- One side of a fork that hangs under a deck and holds the upper end of a leg.
- Datum: the axis of the fork's bolt. The underside of a 10 mm steel plate lies 42 mm above it.
- That plate has a slot of 20.6 x 8.6 mm for locating this part.
- A hard steel sleeve of 19.8 mm slides through this part along the bolt's axis, and must be free to move 1 mm either way.
- This side takes half the leg's force: 2.05 kN at peak, 3.5 kN when a brake holds. The leg leans about 40° in the plane of the part.
- The part is welded in place. 360 a year, indoors.

The leg pulls down and sideways, so the part has to be widest where it is welded. It is laser-cut from 8 mm S235. The outline runs from 56 mm at the top to an 18 mm radius round the bolt.

The sideways share at peak is 2.05 × sin 40° = 1.3 kN, 42 mm below the weld. Over a section of 8 x 56 mm that bends at only 13 MPa, which leaves a good margin for the weld.

The hole is 20 mm, drilled for a clean bore, and gives the sleeve 0.2 mm of clearance. 8 mm of metal remains on each side of it, so the peak pull gives 2,050 / (2 × 8 × 8) = 16 MPa.

A tab 20 mm wide and 7 high enters the plate's slot and sets the part's place and angle. It ends 3 mm below the plate's top, where a second weld can fill the slot.

CAD program (FreeCAD, mm):

```python
"""Guide lug."""

import math
import FreeCAD as App
import Part
from FreeCAD import Vector

UPPER_DROP = 54
SKIN_T = 2
PLATE_T = 10
PLATE_DROP = SKIN_T + PLATE_T
LUG_T = 8
LUG_W = 56
LUG_R = 18
TAB_W = 20
TAB_H = 7
GUIDE_HOLE = 20


def sin(degrees):
    return math.sin(math.radians(degrees))


def cos(degrees):
    return math.cos(math.radians(degrees))


def polar(radius, degrees):
    return Vector(radius * cos(degrees), radius * sin(degrees), -LUG_T / 2)


hole = GUIDE_HOLE

top = UPPER_DROP - PLATE_DROP
tangent = math.degrees(math.atan2(top, LUG_W / 2) - math.acos(LUG_R / math.hypot(top, LUG_W / 2)))
z = -LUG_T / 2
sides = Part.makePolygon([
    polar(LUG_R, tangent),
    Vector(LUG_W / 2, top, z),
    Vector(TAB_W / 2, top, z),
    Vector(TAB_W / 2, top + TAB_H, z),
    Vector(-TAB_W / 2, top + TAB_H, z),
    Vector(-TAB_W / 2, top, z),
    Vector(-LUG_W / 2, top, z),
    polar(LUG_R, 180 - tangent),
])
arc = Part.Arc(polar(LUG_R, 180 - tangent), Vector(0, -LUG_R, z), polar(LUG_R, tangent)).toShape()
part = Part.Face(Part.Wire(sides.Edges + [arc])).extrude(Vector(0, 0, LUG_T))
part = part.cut(Part.makeCylinder(hole / 2, LUG_T + 2, Vector(0, 0, z - 1)))

result = part
Part.show(result)
```
